- Carries the rotor of a servo motor and drives the customer's hub directly: 13.12 N m peak, 4,500 rpm, 500 N radial at the middle of the shaft end.
- Datum: mounting face; mm, behind it unless stated.
- Customer's end: 19 k6, 40 long in front, M6 centre thread, square shoulder at 0.
- Lip seal for 25 diameter: 1.5 to 8.5.
- Front bearing 25 × 47 × 12: 12 to 24, held both ways; fitted over the customer's end.
- Rotor: sheets of 22.06 bore, 38.5 to 89.5, each with a nib 3.9 wide reaching to 9.8 from the axis. A pressed plate of 21.95 bore, 8 long, at each end. All go on from the rear.
- Rear bearing 15 × 35 × 11: 103 to 114, with a circlip behind it.
- Encoder hub: 8 mm pilot, 5.5 long, M4 screw reaching 14 deep; bears on the shaft's end at 119.
- 3,000 a year.

C45 is strong enough and can be hardened locally, which the seal's track needs. The shaft is turned from both ends, then ground between centres so that seats and shaft end run true.

The highest stress is at the 19 mm shoulder. Bending gives 500 × 20 / 673 = 15 MPa and the peak torque 10 MPa in shear, about 22 MPa together. Even tripled by the sharp corner it stays low, so the standard end sets the size.

Diameters fall toward the rear, from a 29 mm collar to 22, 19 and 15, so the rotor's parts slide on from that end. The collar stops the front bearing on one side and the first plate on the other. A circlip groove locks the bearing in front.

The seal's track is ground to 24.95 mm from the shoulder at 0 to the circlip groove, and the bearing's seat behind it to 25.01. If the track were as thick as the seat, the bearing would be pressed across it and could score it, and a scored track leaks. At 24.95 the 25 mm bore passes with 0.05 mm to spare, and a seal for 25 mm takes 24.87 to 25.

The keyway is 4 mm wide and 1.4 mm deep and runs out at the rear, so the sheets' nibs can enter. At the encoder end an 8 mm pocket centres the hub ahead of its M4 thread.

CAD program (CadQuery, mm):

```python
"""Shaft. z = 0 is the mounting face and +z points to the customer's end, so places behind the face are negative."""

import math
import cadquery as cq

LEAD_IN = 0.5               # chamfer on seats and ends
PITCH = {4: 0.7, 6: 1}      # coarse threads
FRONT_BEARING, FRONT_SEAT = (25, 47, 12), -12  # 6005
REAR_BEARING, REAR_SEAT = (15, 35, 11), -103   # 6202
FRONT_END, REAR_END = FRONT_SEAT - FRONT_BEARING[2], REAR_SEAT - REAR_BEARING[2]
FRONT_CLIP = (23.9, 1.3, 1.2)
REAR_CLIP = (14.3, 1.1, 1)
STACK_FRONT = -38.5
ROTOR_SHEET, ROTOR_SHEET_COUNT = 0.5, 102
ROTOR_L = ROTOR_SHEET * ROTOR_SHEET_COUNT
ROTOR_END = STACK_FRONT - ROTOR_L
ROTOR_SEAT_D = 22
KEY_W = 4
KEY_DEPTH = 1.4
PLATE_L = 8
SHAFT_D, SHAFT_L, SHAFT_THREAD, CENTRE_D = 19, 40, 16, 8
COLLAR_D, STEP_D, SHAFT_END, JOURNAL_GRIP = 29, 19, -119, 0.01
TRACK_D = 24.95             # the seal's track, which the front bearing passes freely
SOCKET_D, SOCKET_L, SOCKET_THREAD = 8, 6, 17                    # takes the encoder's hub


def lean(height, degrees):
    return height * math.tan(math.radians(degrees))


def turn(profile):
    """Revolves a profile of (radius, z) about z."""
    return cq.Workplane("XZ").polyline(profile).close().revolve(360, (0, 0), (0, 1))


def tap(d, depth):
    """A blind thread down from z = 0, drilled two pitches deeper, with the drill's point."""
    core, drilled = (d - PITCH[d]) / 2, depth + 2 * PITCH[d]
    return turn([(0, 0), (d / 2, 0), (d / 2, -depth), (core, -depth), (core, -drilled), (0, -drilled - lean(core, 20))])


def shaft_profile():
    """The outside, from the drive end to the encoder end."""
    end, front, rear = SHAFT_D / 2, (FRONT_BEARING[0] + JOURNAL_GRIP) / 2, (REAR_BEARING[0] + JOURNAL_GRIP) / 2
    collar, seat, step, track = COLLAR_D / 2, ROTOR_SEAT_D / 2, STEP_D / 2, TRACK_D / 2
    stop, last = STACK_FRONT + PLATE_L, ROTOR_END - PLATE_L
    return [(end - LEAD_IN, SHAFT_L), (end, SHAFT_L - LEAD_IN), (end, 0), (track - LEAD_IN, 0), (track, -2 * LEAD_IN),
            (track, FRONT_SEAT + FRONT_CLIP[1]), (FRONT_CLIP[0] / 2, FRONT_SEAT + FRONT_CLIP[1]), (FRONT_CLIP[0] / 2, FRONT_SEAT), (front, FRONT_SEAT),
            (front, FRONT_END), (collar, FRONT_END), (collar, stop), (seat, stop), (seat, last + LEAD_IN), (seat - LEAD_IN, last),
            (step, last), (step, REAR_SEAT), (rear, REAR_SEAT),
            (rear, REAR_END), (REAR_CLIP[0] / 2, REAR_END), (REAR_CLIP[0] / 2, REAR_END - REAR_CLIP[1]), (rear, REAR_END - REAR_CLIP[1]),
            (rear, SHAFT_END + LEAD_IN), (rear - LEAD_IN, SHAFT_END)]


KEYWAY = (ROTOR_END - PLATE_L - KEY_W / 2, STACK_FRONT + KEY_W / 2)  # centres of its two ends

centre = turn([(0, SHAFT_L), (CENTRE_D / 2, SHAFT_L), (0, SHAFT_L - lean(CENTRE_D / 2, 60))])
socket = turn([(0, SHAFT_END), (SOCKET_D / 2 + 0.3, SHAFT_END), (SOCKET_D / 2, SHAFT_END + lean(0.3, 60)), (SOCKET_D / 2, SHAFT_END + SOCKET_L),
               (0, SHAFT_END + SOCKET_L)])
keyway = (
    cq.Workplane("YZ", origin=(ROTOR_SEAT_D / 2 - KEY_DEPTH, 0, sum(KEYWAY) / 2))
    .slot2D(KEYWAY[1] - KEYWAY[0] + KEY_W, KEY_W, 90)
    .extrude(2 * KEY_DEPTH)  # runs out above the seat
)

shaft = (
    turn([(0, SHAFT_L), *shaft_profile(), (0, SHAFT_END)])
    .cut(tap(6, SHAFT_THREAD).translate((0, 0, SHAFT_L)))
    .cut(centre)
    .cut(tap(4, SOCKET_THREAD).rotate((0, 0, 0), (1, 0, 0), 180).translate((0, 0, SHAFT_END)))
    .cut(socket)
    .cut(keyway)
)

result = shaft
```
